- Joins a hairspring and a stop flag to the needle shaft of a viscometer.
- Datum: shaft axis, and a plane 1 mm below the spring's lower edge.
- Shaft: just under 2 mm across. A notch facing +x, 0.8 mm from the axis and 2 mm long, is centred 6.5 mm above the datum. It must fix both height and angle.
- Spring: beryllium copper strip, 0.1 × 1.3 mm. Its inner end runs along x at y −2 mm, then bends at 2 mm radius from x 2.2 mm. The first coil is 4.2 mm from the axis.
- Flag: brass, 1.5 mm thick, with a 4 mm hole, its underside 10 mm above the datum.
- The motor's link turns 14 mm above the datum; the shaft can rise 1 mm.
- If the spindle jams, the flag takes 70 N mm. The spring's own torque is below 0.1 N mm.
- Dry air. Yearly quantity 1,500.

Spring and flag are both soldered, so I turn the collet from brass C360, which takes solder well. The slit is then milled and the cross hole tapped.

- **Body:** 7 mm across and 10 mm high, which clears the first coil by 0.65 mm and brings the flag to its height.
- **Slit:** 0.4 mm wide and 2.3 mm deep from below, so its end meets the strip's upper edge. The strip is only 0.1 mm thick, but it begins to bend before it leaves the collet. The wider slit lets it curve without touching.
- **Set screw:** M2, 6.5 mm up, bearing in the shaft's notch. The wall gives it 2.5 mm of thread; its hold in a jam is to be tested.
- **Neck:** 3.85 mm across for the flag's 4 mm hole, which leaves a gap for solder. In a jam the joint carries 70 / 1.9 = 37 N on 18 mm², or 2 MPa. The neck stands 0.5 mm above the flag and stays 1 mm below the link when the shaft is lifted.

The model, in OpenSCAD:

```openscad
// Collet.

$fn = 96;

FLAG_Z = 44;
FLAG_T = 1.5;
COLLET_D = 7;
COLLET_H = 10;
COLLET_NECK = 4;
COLLET_SCREW = 6.5;
HAIR_T = 0.1;
HAIR_W = 1.3;
HAIR_Z = 35;
TONGUE_BEND = 2;
TONGUE_SLOT = 0.4;
NEEDLE_D = 2;
TONGUE_SLOT_Y = (TONGUE_SLOT - HAIR_T) / 2 - TONGUE_BEND;
TONGUE_SLOT_Z = HAIR_Z + HAIR_W - FLAG_Z + COLLET_H;

neck = COLLET_NECK - 0.15;
top = COLLET_H + FLAG_T + 0.5;
eps = 0.01;

// Revolves an outline of (diameter, z) points.
module turned(outline) {
    rotate_extrude()
        polygon([for (p = outline) [p[0] / 2, p[1]]]);
}

module collet() {
    difference() {
        turned([[0, 0], [COLLET_D, 0], [COLLET_D, COLLET_H], [neck, COLLET_H], [neck, top], [0, top]]);

        translate([0, 0, -eps])
            cylinder(d = NEEDLE_D, h = top + 2 * eps);

        translate([0, 0, COLLET_SCREW])
            rotate([0, 90, 0])
                cylinder(d = 2, h = COLLET_D);

        translate([-COLLET_D / 2, TONGUE_SLOT_Y - TONGUE_SLOT / 2, -eps])
            cube([COLLET_D, TONGUE_SLOT, TONGUE_SLOT_Z + eps]);
    }
}

collet();
```
